Three identical brackets carry the shafts of a small winch; that makes 60 a year. Each stands on a 20 mm wide slotted rail and is held by one M4 screw in a slot nut. The datum is the rail's top and the bracket's upright face, which is 10 mm from the screw.

The shaft's axis is 20 mm above the rail, square to that face. It runs in a flanged bearing of 5 × 11 × 5 mm with a flange of 12.5 × 1 mm. Depending on the place, the flange faces either way, so the bracket must accept it both ways. On one shaft a 24 mm pulley hub turns above the rail, starting 27 mm from the face. Between bearing and hub that shaft has a 14 mm collar, which turns between the gussets and above the screw; a 4 mm hole across it lets the key through.

In a jam the bearing pushes with 340 N, parallel to the face. In two places the slot runs the same way, in the third it runs square to the face. The bracket must slide along the slot when loosened.

One bracket has to serve three places, so both sides of its upright take the bearing. I mill it from 6061-T6 bar, 20 mm wide like the rail.

The upright is 6 mm thick with a 10.99 mm press seat. A recess 1 mm deep in its face lets the flange lie flush. On the other side the flange sits between the gussets, which leave 15 mm for its 12.5 mm and clear the 14 mm collar by 0.5 mm on each side.

The side load tips the bracket with 340 × 20 = 6.8 N m. Over the 10 mm from screw to edge, that asks 680 N of clamping. Sliding, at a friction of 0.2, would ask 340 / 0.2 = 1700 N if the push were in line with the screw. It passes 7.5 mm nearer the face, so the bracket would slip by turning about a point some 9 mm beyond the screw, where the foot's friction has a mean lever of 11.3 mm. That asks 340 × 16.5 / (0.2 × 11.3) = about 2500 N, to be tested with the push at the bearing.

Two 2.5 mm gussets tie the upright to a 3 mm foot, 30 mm long. Their edge slopes to about 6 mm height where the pulley hub begins, and the hub's underside is at 8 mm. Pocket corners have 3.5 mm radii for the cutter.

The part in build123d (millimetres):

```python
"""Shaft bracket."""

from build123d import *

PRESS = 0.01
CLEAR = {2.5: 2.9, 3: 3.4, 4: 4.5, 6: 6.6}
SEATS = {"608": (8, 22, 7), "626": (6, 19, 6), "6802": (15, 24, 5), "F685": (5, 11, 5)}  # bore, outside, width
SEAT_D = {name: outside - PRESS for name, (_, outside, _) in SEATS.items()}
RAIL = 20
BRACKET_W, BRACKET_H, BRACKET_L, BRACKET_FOOT, GUSSET, POCKET_R = 20, 31, 30, 3, 2.5, 3.5
UPRIGHT, BRACKET_CREST, RECESS, RECESS_RIM, RECESS_R, AXIS_H = 6, 4, 1, 2.5, 2, 20
CORNER_TAB = 3


def recess_sizes(height):
    """Two crossed rectangles, which leave a tab in each corner of a bracket's rim."""
    wide, high = BRACKET_W - 2 * RECESS_RIM, height - 2 * RECESS_RIM
    return (wide, high - 2 * CORNER_TAB), (wide - 2 * CORNER_TAB, high)


def gusseted(side, upright, height, recess, gusset):
    """A bracket on z = 0 with its upright's outer face at y = 0: two gussets, a rimmed face and a screw hole over the rail's slot."""
    with BuildPart(mode=Mode.PRIVATE) as bracket:
        extrude(side, amount=BRACKET_W / 2, both=True)
        with BuildSketch(Plane.XZ.offset(-upright)):
            with Locations((0, BRACKET_FOOT + height)):
                RectangleRounded(BRACKET_W - 2 * gusset, 2 * height, POCKET_R)
        extrude(amount=-BRACKET_L, mode=Mode.SUBTRACT)
        with BuildSketch(Plane.XZ):
            with Locations((0, height / 2)):
                for size in recess_sizes(height):
                    RectangleRounded(*size, RECESS_R)
        extrude(amount=-recess, mode=Mode.SUBTRACT)
        with Locations((0, RAIL / 2, BRACKET_FOOT)):
            Hole(CLEAR[4] / 2, BRACKET_FOOT)
    return bracket.part


with BuildSketch(Plane.YZ) as side:
    Polygon((0, 0), (BRACKET_L, 0), (BRACKET_L, BRACKET_FOOT), (BRACKET_CREST, BRACKET_H), (0, BRACKET_H), align=None)
with BuildPart() as bracket:
    add(gusseted(side.sketch, UPRIGHT, BRACKET_H, RECESS, GUSSET))
    with Locations(Pos(0, 0, AXIS_H) * Rot(90, 0, 0)):
        Hole(SEAT_D["F685"] / 2, UPRIGHT)

result = bracket.part
```
